At the far end of a toothed-belt drive, the idler pulley needs a mount that also sets belt tension.

Coordinates start on the idler's nominal axis, at the rear face of the supporting beam: x away from the drive, y to the back, z up. The beam offers M4 threads at x = -17 and 7, z = -62 and -32, entered from behind.

The idler runs on an M5 screw along y, with a spacer against the mount. The belt's middle is 12.5 mm ahead of y = 0 and pulls with 60 N in all toward the drive. Its loop length may vary by 5 mm either way. A cover wall stands at x = 22.7, and the mount must not touch it at any setting.

Adjustment happens at assembly and when a belt is changed. 150 needed yearly.

Moving an idler by 1 mm changes the loop by 2 mm, so a 5 mm variation asks 2.5 mm of movement each way. The simplest answer is a flat plate that slides on its own fixing screws.

It is milled from 6061, 44 × 80 mm and 6 mm thick. Four slots, 4.5 mm wide, let it move 3 mm either way. At full outward setting its edge reaches x = 21, 1.7 mm inside the wall.

A threaded M5 hole takes the idler's screw through the full 6 mm.

The weakest section runs through the upper slots, 32 mm below the idler. The belt bends it with 60 × 32 = 1,920 N mm. Counting only the 13.5 mm web between the slots, with a section modulus of 182 mm³, bending gives 11 MPa. The pull acts 15.5 mm ahead of the plate's middle and adds about 8 MPa of twist. Both are far below yield.

While the screws are loose, the two in each row, 24 mm apart, bear on the slots' long sides and keep the plate from turning by more than about 1.2°. Once tightened, all four hold it by friction against the belt's pull. Corners are rounded to 4 mm.

The part in FreeCAD (millimetres):

```python
"""Tensioner. Origin on the idler's axis. The slots give 3 mm each way."""

import FreeCAD as App
import Part
from FreeCAD import Vector

CLEAR = {2: 2.4, 3: 3.4, 4: 4.5, 5: 5.5, 10: 10.5}
BEAM_Z = 172
END_SCREW_X = (256, 280)
END_SCREW_Z = (-16, 14)
PULLEY_X = 273
BELT_Z = 218
END_PLATE = 6
BACK = Vector(0, 1, 0)


def slot(a, b, width):
    out = (b - a).normalize() * (width / 2)
    side = out.cross(BACK)
    wire = Part.Wire([
        Part.LineSegment(a + side, b + side).toShape(),
        Part.Arc(b + side, b + out, b - side).toShape(),
        Part.LineSegment(b - side, a - side).toShape(),
        Part.Arc(a - side, a - out, a + side).toShape(),
    ])
    return Part.Face(wire)


def end_plate_spots(side):
    return [Vector(side * (x - PULLEY_X), 0, BEAM_Z + z - BELT_Z) for x in END_SCREW_X for z in END_SCREW_Z]


plate = Part.makeBox(18 + 26, END_PLATE, 10 + 70, Vector(-26, 0, -70))
corners = [e for e in plate.Edges if abs(e.CenterOfMass.y - END_PLATE / 2) < 1e-3]
plate = plate.makeFillet(4, corners)

reach = Vector(3, 0, 0)
holes = [slot(p - reach, p + reach, CLEAR[4]).extrude(BACK * END_PLATE) for p in end_plate_spots(1)]
holes.append(Part.makeCylinder(5 / 2, END_PLATE, Vector(0, 0, 0), BACK))

result = plate.cut(holes)
Part.show(result)
```
